Join a robot's forearm to the gear unit that rolls it. Datum: the unit's output face, with the axis as z. The output has a recess 72 mm wide and 3.5 mm deep, and twelve M5 threads on a 98 mm circle from 15°. The forearm's flange starts at z = 16, with an 80 mm bore, ten M6 screws on a 142 mm circle (90° and 270°, each ± 16 and ± 32) and a 6 mm dowel at x = 0, y = 47. Cables pass in a plastic liner of 60 mm with a collar of 66 × 3.3 mm just behind the datum. A fixed 155 mm bore surrounds the joint. An M8 stop screw points backward at radius 69 mm, 15°, and a 4 mm gauge pin enters radially at 0°, z = 8. Loads: 190 N·m of tilt at rest and about 650 when the elbow drive peaks; 130 N·m of torque. Yearly need: 500.

The two screw patterns lie too far apart for one set of screws, so a disc between them takes both. It is steel C45, turned: the forearm's M6 screws and the stop screw need strong threads in only 16 mm.

The disc is 154 mm wide, half a millimetre clear of the fixed bore all round. A 3 mm spigot centres it in the unit's recess, and a 4 mm one of 80 mm carries the forearm. Both are turned to close fits, so that the forearm runs true.

The twelve M5 heads are sunk 7 mm, below the forearm's face, with 9 mm left under them. Tilt pulls the worst screw with 4 × 650 / (12 × 0.098) = 2,211 N at peak, well under an M5's preload.

The 60 mm bore opens to 66.2 mm for 3 mm at the back and takes the liner's collar. The dowel hole, the M8 thread and the gauge hole in the rim finish it.

CAD program (build123d, mm):

```python
"""J4 hub. The unit's output face, the brief's datum, is at z = 25 here, and the forearm's flange starts at z = 41."""

import math
from typing import NamedTuple
from build123d import *

X, Y, Z = Vector(1, 0, 0), Vector(0, 1, 0), Vector(0, 0, 1)
PLAY = 0.04  # off a spigot that enters a bore
LEAD = 0.8  # lead-in chamfers


class Screws(NamedTuple):
    """Like screws: the thickness that they clamp, the way their heads look, and where these bear.
    sunk: the counterbore's depth. wall: the thickness of the other piece, if it is tapped right through."""
    size: int
    length: int
    grip: float
    way: Vector
    points: list
    sunk: float = 0
    wall: float = 0
    kind: str = "ISO4762"

    @property
    def thread(self):
        return self.wall or self.length - self.grip + 2 * PITCH[self.size]

    @property
    def tapped(self):
        """How far the tap goes."""
        return self.thread + (2.5 * PITCH[self.size] if self.wall else 0)

    def seen_from(self, frame):
        """The same screws, where their own frame stands at that place."""
        return self._replace(way=turn(frame, self.way), points=[tuple(spot(frame, p)) for p in self.points])


class Turned(NamedTuple):
    """A turned piece from z = start upward: its outside and its bore as steps (diameter, upper end), and its edge chamfer.
    mouth: the radius to which the bore's upper edge is rounded."""
    start: float
    outside: list
    inside: list = []
    edge: float = 0.5
    mouth: float = 0

    @property
    def end(self):
        return self.outside[-1][1]

    def contour(self, steps, out):
        """One side's corners (r, z), with every edge that stands out chamfered; out is 1 outside and -1 in the bore."""
        corners, low = [], self.start
        for k, (d, high) in enumerate(steps):
            r = d / 2
            for z, up, other in ((low, 1, k - 1), (high, -1, k + 1)):
                step = out * (r - steps[other][0] / 2) if 0 <= other < len(steps) else self.edge * 2
                c = self.mouth if self.mouth and out < 0 and z == self.end else min(self.edge, step / 2)
                corners += [(r - out * c, z), (r, z + up * c)][::up] if c > 0.1 else [(r, z)]
            low = high
        return corners

    @property
    def profile(self):
        bore = self.contour(self.inside, -1) if self.inside else [(0, self.start), (0, self.end)]
        return self.contour(self.outside, 1) + bore[::-1]


PITCH = {3: 0.5, 4: 0.7, 5: 0.8, 6: 1, 8: 1.25, 10: 1.5, 12: 1.75}
TAP_DRILL = {3: 2.5, 4: 3.3, 5: 4.2, 6: 5, 8: 6.8, 10: 8.5, 12: 10.2}
CLEARANCE = {3: 3.4, 4: 4.5, 5: 5.5, 6: 6.6, 8: 9, 10: 11}
COUNTERBORE = {4: 8, 5: 10, 6: 11, 8: 14, 10: 17}
ZERO_D, ZERO_DEPTH = 4, 8  # at each axis a pair of reamed holes, which a gauge pin lines up in the shipping pose to zero the encoder
BARREL_BORE = 155
J4_SEAT_X = 221
J4_OUT = 25
J4_BORE = 60
J4_HUB_PILOT = 72
J4_ZERO_X = 254
J4_CASE_CIRCLE = 138
J4_POST_ANGLES = (180, 210)
LINER_D = J4_BORE
FLANGE_T = 13
FLANGE_PILOT = 80
FLANGE_SCREW_R = 71
FLANGE_SCREW_STEP = 16
TUBE_REAR = 262
FLANGE_DOWEL = (0, 47)


def polar(r, degrees):
    return r * math.cos(math.radians(degrees)), r * math.sin(math.radians(degrees))


def ring(diameter, count, start=0):
    return [polar(diameter / 2, start + 360 * k / count) for k in range(count)]


def spot(frame, point):
    return (frame * Pos(point)).position


def turn(frame, way):
    return spot(frame, way) - frame.position


def up(frame):
    return turn(frame, Z)


def turned(profile, at=Location()):
    """A solid of revolution about z from its corners (r, z)."""
    with BuildPart() as solid:
        with BuildSketch(Plane.XZ):
            Polygon(*profile, align=None)
        revolve(axis=Axis.Z)
    return at * solid.part


def rod(diameter, low, high, at=Location()):
    return at * Pos(0, 0, min(low, high)) * Solid.make_cylinder(diameter / 2, abs(high - low))


def along_x(y=0, z=0):
    """The frame whose z is x."""
    return Plane((0, y, z), x_dir=Y, z_dir=X).location


def places(screws):
    return [Plane(p, z_dir=screws.way).location for p in screws.points]


def clearance_holes(screws):
    r, wide = CLEARANCE[screws.size] / 2, COUNTERBORE.get(screws.size, 0) / 2
    head = [(wide, 0), (wide, screws.sunk), (0, screws.sunk)] if screws.sunk else [(0, 0)]
    hole = turned([(0, -screws.grip), (r, -screws.grip), (r, 0), *head])
    return [at * hole for at in places(screws)]


def tapped_holes(screws):
    """Plain at the major diameter; the hole runs on at the tap drill's size."""
    r, core, top = screws.size / 2, TAP_DRILL[screws.size] / 2, -screws.grip
    end = top - screws.tapped
    drilled = end - 2 * PITCH[screws.size]
    hole = turned([(0, top), (r, top), (r, end), (core, end), (core, drilled), (0, drilled - core * math.tan(math.radians(20)))])
    return [at * hole for at in places(screws)]


def blind_hole(d, depth, at):
    r = d / 2
    return at * turned([(0, 0.5), (r, 0.5), (r, -depth), (0, -depth - 0.6 * r)])


def zero_hole(at, depth=ZERO_DEPTH):
    return blind_hole(ZERO_D, depth, at)


def radial(r, degrees, z=0):
    """The frame on a drum's wall, whose z looks out."""
    return Plane((*polar(r, degrees), z), z_dir=(*polar(1, degrees), 0)).location


HUB_ZERO = radial((BARREL_BORE - 1) / 2, 0, J4_ZERO_X - J4_SEAT_X)


def on_z(points, z):
    return [(x, y, z) for x, y in points]


def on_x(points, x, up=0):
    return [(x, y, z + up) for y, z in points]


def flange_screws(x, way, wall=0):
    angles = [middle + FLANGE_SCREW_STEP * k for middle in (90, 270) for k in range(-2, 3)]
    return Screws(6, 25, FLANGE_T, way, on_x([polar(FLANGE_SCREW_R, a) for a in angles], x), wall=wall)


J4_HUB_SCREWS = Screws(5, 16, 9, Z, on_z(ring(98, 12, 15), J4_OUT + 9), sunk=TUBE_REAR - J4_SEAT_X - J4_OUT - 9)
J4_STOP_HEAD = Screws(8, 12, 0, -Z, [(*polar(J4_CASE_CIRCLE / 2, sum(J4_POST_ANGLES) / 2 - 180), J4_OUT)], wall=TUBE_REAR - J4_SEAT_X - J4_OUT)
REAR_FLANGE_SCREWS = flange_screws(TUBE_REAR + FLANGE_T, X, TUBE_REAR - J4_SEAT_X - J4_OUT)  # in the forearm's frame, whose x is the axis
HUB_FLANGE_SCREWS = REAR_FLANGE_SCREWS.seen_from(along_x().inverse() * Pos(-J4_SEAT_X, 0, 0))  # the same, on the J4 reducer
J4_FACE = TUBE_REAR - J4_SEAT_X
J4_HUB = Turned(J4_OUT - 3, [(J4_HUB_PILOT - PLAY, J4_OUT), (BARREL_BORE - 1, J4_FACE), (FLANGE_PILOT - PLAY, J4_FACE + 4)], [(LINER_D + 6.2, J4_OUT), (LINER_D, J4_FACE + 4)], LEAD)


def plain_turned(piece):
    with BuildPart() as part:
        with BuildSketch(Plane.XZ):
            Polygon(*piece.profile, align=None)
        revolve(axis=Axis.Z)
    return part.part


with BuildPart() as hub:
    add(plain_turned(J4_HUB))
    add(clearance_holes(J4_HUB_SCREWS) + tapped_holes(HUB_FLANGE_SCREWS) + tapped_holes(J4_STOP_HEAD), mode=Mode.SUBTRACT)
    add([rod(6, J4_OUT, J4_FACE, Pos(FLANGE_DOWEL)), zero_hole(HUB_ZERO)], mode=Mode.SUBTRACT)

result = hub.part
```
